End piece of a ball-screw slider: it carries the screw's free end, a stop and the end of a dust strip. Depths run inward from the base's end face, heights from its mounting face.

- Base: M3 threads 16.5 either side, 4 and 14.5 high; 3 mm dowels 18 either side, 9 high, 4 mm proud. Its walls are 24 apart up to 20 high. Machined reference bands run along its flanks, 42.6 across and 4 high; the cap must stay inside them.
- Screw axis 23 high. Bearing 6 x 13 x 5 at depth 12 to 17, free to slide as the screw warms.
- Rubber bumper 17 long, shank 18.3, with a bead 19.2 across and 1.3 long at its root. The slider meets it at depth 36, with about 2 J.
- Side covers 13 out: M2.5 screws 24.5 high, depth 5.5.
- Dust strip 39 high: M4 clamp screws 5.2 either side, depth 4.2.
- Only the base may touch the machine below.
- Up to 15 mm in front, 48 wide.
- 6,000 a year.

A plate with a long nose would waste most of a milled block, so I cast it in A356 in a gravity die and mill the joint face, boss and seats in one set-up.

The nose is 23 mm across and ends at depth 22. The bumper sits 3 mm into it and so reaches depth 36. Its bead snaps into a 19.5 mm groove behind an 18.4 mm lip, without a screw.

The bearing's seat is 13.02 mm and runs from depth 10.5 to 19, so the outer ring can slide 1.5 mm forward. Dowel holes are 3.05 mm, a slip fit.

The plate is 10 mm thick. Screw heads sink 5 mm and leave 5 mm under them. A cored pocket and the cored bore keep the casting from being a solid lump, with a 3 mm skin in front. The underside is milled 0.2 mm above the mounting face, so the cap never lifts the base.

The part in FreeCAD (millimetres):

```python
"""Front cap. Its origin lies on the face that meets the base."""

import math

import FreeCAD as App
import Part
from FreeCAD import Vector

OVERTRAVEL = 3  # from each end of the stroke to its bumper
STROKE_START = 72  # the slider's middle at the front end of the stroke
SCREW_H = 23
DRAFT = 1  # degrees, on cast and moulded walls
CORE_DRAFT = 2  # degrees, on cores
CAST_STOCK = 1  # on the machined faces of castings
LEAD_IN = 0.3  # chamfer at the mouth of holes and seats
PITCH = {2: 0.4, 2.5: 0.45, 3: 0.5, 4: 0.7}
TAP_DRILL = {2: 1.6, 2.5: 2.05, 3: 2.5, 4: 3.3}
CLEAR = {2: 2.2, 2.5: 2.8, 3: 3.4, 4: 4.5}
SINK_D = 6
DRILL_POINT = 140
BASE_H = 19
DATUM_W = 42.6
END_SCREWS = [(side * 16.5, h) for side in (-1, 1) for h in (4, 14.5)]
DOWELS = [(-18, 9), (18, 9)]
DOWEL_DEPTH = 4.5
DOWEL_SLIP = 3.05
TOP_H = 39
SIDE_X = 15
SIDE_IN_X = 13
SIDE_SCREW_Y, SIDE_SCREW_H = 5.5, 24.5
CLAMP_SCREW_X, CLAMP_SCREW_Y = 5.2, 4.2
CLAMP_THREAD, SIDE_THREAD, SIDE_DRILLED = 6, 5, 9
CAP_T = 10
END_W, END_FOOT = DATUM_W - 1, 0.2  # the cast flanks stay inside the reference bands, the milled undersides above the mounting face
CAP_HALF = [(END_W / 2, END_FOOT - CAST_STOCK), (END_W / 2, BASE_H, 0.8), (SIDE_X, BASE_H, 0.5), (SIDE_X, 30.2, 0.8), (11.3, 31.5, 0.5),
            (11.3, 36.2, 0.5), (15.3, 36.9, 0.6), (15.3, TOP_H + CAST_STOCK)]
CAP_SINK_DEPTH, CAP_SKIN = 5, 3
BOSS_L = 9  # the boss between the side covers
BOSS_HALF = [(7.6, 11, 3), (SIDE_IN_X, 22.7, 0.5), (SIDE_IN_X, 27.8, 0.5), (8.2, 31, 3), (8.2, TOP_H, 0.5)]
NOSE_D, CORE_D = 23, 12  # the round nose on the boss and its cored hole
BUMPER_L = 17
BUMPER_SEAT_D, BUMPER_SEAT, BUMPER_LEAD_IN = 18.4, 3, 0.5
BUMPER_GROOVE_D, BUMPER_GROOVE = 19.5, 1.5  # for the bead, behind the seat's lip
FRONT_SEAT_D = 13.02
FRONT_SEAT_Y = 10.5
CAP_POCKETS = [(0, 6.4, 21, 6)]  # cored: middle, width and height
POCKET_R = 2
SLIDER_L = 66
FRONT_STOP_Y = STROKE_START - OVERTRAVEL - SLIDER_L / 2
CAP_NOSE_L = FRONT_STOP_Y - BUMPER_L + BUMPER_SEAT

FRONT, REAR, UP = Vector(0, -1, 0), Vector(0, 1, 0), Vector(0, 0, 1)


def placed(shape, point, direction):
    """The shape with its origin at point and its z axis along direction."""
    shape.Placement = App.Placement(point, App.Rotation(UP, direction))
    return shape


def both_sides(half):
    """A whole outline from its right half."""
    return [*half, *[(-u, *rest) for u, *rest in reversed(half)]]


def outline(corners, y=0, inset=0):
    """A wire parallel to XZ from (x, z, radius); an inset needs the corners anticlockwise in x and z."""
    points = [Vector(corner[0], y, corner[1]) for corner in corners]
    bends = []
    for i, corner in enumerate(corners):
        before = (points[i] - points[i - 1]).normalize()
        after = (points[(i + 1) % len(points)] - points[i]).normalize()
        n1, n2 = Vector(-before.z, 0, before.x), Vector(-after.z, 0, after.x)
        point = points[i] + (n1 + n2) * (inset / (1 + n1.dot(n2)))
        if len(corner) == 2:
            bends.append((point,))
            continue
        convex = before.x * after.z - before.z * after.x > 0
        radius = corner[2] - inset if convex else corner[2] + inset
        half_turn = before.getAngle(after) / 2
        tangent = radius * math.tan(half_turn)
        middle = point + (after - before).normalize() * (radius / math.cos(half_turn) - radius)
        bends.append((point - before * tangent, middle, point + after * tangent))
    edges = []
    for i, bend in enumerate(bends):
        if len(bend) == 3:
            edges.append(Part.Arc(*bend).toShape())
        edges.append(Part.LineSegment(bend[-1], bends[(i + 1) % len(bends)][0]).toShape())
    return Part.Wire(edges)


def drafted(corners, y, length, draft):
    """A block that narrows from y towards the front."""
    inset = length * math.tan(math.radians(draft))
    return Part.makeLoft([outline(corners, y), outline(corners, y - length, inset)], True, True)


def turned(profile):
    """A solid of revolution from (radius, place along the axis)."""
    return Part.Face(outline(profile)).revolve(Vector(0, 0, 0), UP, 360)


def point_length(d):
    return d / 2 / math.tan(math.radians(DRILL_POINT / 2))


def drill_depth(size, thread):
    """A blind tapped hole is drilled three pitches deeper than its thread."""
    return thread + 3 * PITCH[size]


def drilled(d, depth, lead_in):
    """A drilled or reamed hole, from z = 0 down."""
    return turned([(0, 0), (d / 2 + lead_in, 0), (d / 2, -lead_in), (d / 2, -depth), (0, -depth - point_length(d))])


def tapped(size, thread, depth=None):
    """A tapped hole, from z = 0 down."""
    core, depth = TAP_DRILL[size], depth or drill_depth(size, thread)
    return turned([(0, 0), (size / 2, 0), (size / 2, -thread), (core / 2, -thread), (core / 2, -depth), (0, -depth - point_length(core))])


def seat(d, depth, lead_in=LEAD_IN):
    """A flat-bottomed bore with its lead-in, from z = 0 down."""
    return turned([(0, 0), (d / 2 + lead_in, 0), (d / 2, -lead_in), (d / 2, -depth), (0, -depth)])


def cored(d, depth, draft=CORE_DRAFT):
    """A cored hole, from z = 0 down."""
    return turned([(0, 0), (d / 2, 0), (d / 2 - depth * math.tan(math.radians(draft)), -depth), (0, -depth)])


def end_boss(length):
    """The boss between the side covers and its nose for the bumper, on the joint face"""
    boss = Part.Face(outline(both_sides(BOSS_HALF))).extrude(REAR * BOSS_L)
    nose_l = length - BOSS_L
    nose = turned([(0, 0), (NOSE_D / 2, 0), (NOSE_D / 2 - nose_l * math.tan(math.radians(DRAFT)), nose_l, 0.5), (0, nose_l)])
    return boss.fuse(placed(nose, Vector(0, BOSS_L, SCREW_H), REAR))


def bumper_seat():
    """From z = 0 down"""
    room = seat(BUMPER_SEAT_D, BUMPER_SEAT, BUMPER_LEAD_IN)
    return room.fuse(Part.makeCylinder(BUMPER_GROOVE_D / 2, BUMPER_GROOVE, Vector(0, 0, -BUMPER_SEAT)))


def boss_holes():
    """The threads for the strip clamp and the side covers."""
    holes = []
    for side in (-1, 1):
        holes.append(placed(tapped(4, CLAMP_THREAD), Vector(side * CLAMP_SCREW_X, CLAMP_SCREW_Y, TOP_H), UP))
    for side in (-1, 1):
        holes.append(placed(tapped(2.5, SIDE_THREAD, SIDE_DRILLED), Vector(side * SIDE_IN_X, SIDE_SCREW_Y, SIDE_SCREW_H), Vector(side, 0, 0)))
    return holes


def front_cap_casting():
    casting = drafted(both_sides(CAP_HALF), 0, CAP_T, DRAFT)
    casting = casting.common(Part.makeBox(2 * END_W, 3 * CAP_T, TOP_H - END_FOOT, Vector(-END_W, -2 * CAP_T, END_FOOT)))
    casting = casting.fuse(end_boss(CAP_NOSE_L)).removeSplitter()
    for x, h, width, height in CAP_POCKETS:
        corners = [(x + i * width / 2, h + j * height / 2, POCKET_R) for i, j in ((-1, -1), (1, -1), (1, 1), (-1, 1))]
        casting = casting.cut(drafted(corners, CAST_STOCK, CAST_STOCK + CAP_T - CAP_SKIN, CORE_DRAFT))
    return casting.cut(placed(cored(CORE_D, CAP_NOSE_L + CAP_T - CAP_SKIN), Vector(0, CAP_NOSE_L, SCREW_H), REAR))


cap = front_cap_casting()

# seats for bumper and bearing
holes = [
    placed(bumper_seat(), Vector(0, CAP_NOSE_L, SCREW_H), REAR),
    placed(seat(FRONT_SEAT_D, CAP_NOSE_L - BUMPER_SEAT - FRONT_SEAT_Y), Vector(0, CAP_NOSE_L - BUMPER_SEAT, SCREW_H), REAR),
]
for x, h in END_SCREWS:
    holes.append(Part.makeCylinder(CLEAR[3] / 2, CAP_T + 2, Vector(x, -CAP_T - 1, h), REAR))
    holes.append(Part.makeCylinder(SINK_D / 2, CAP_SINK_DEPTH, Vector(x, -CAP_T, h), REAR))
for x, h in DOWELS:
    holes.append(placed(drilled(DOWEL_SLIP, DOWEL_DEPTH, LEAD_IN), Vector(x, 0, h), REAR))
holes += boss_holes()

for hole in holes:
    cap = cap.cut(hole)

result = cap.removeSplitter()
Part.show(result)
```
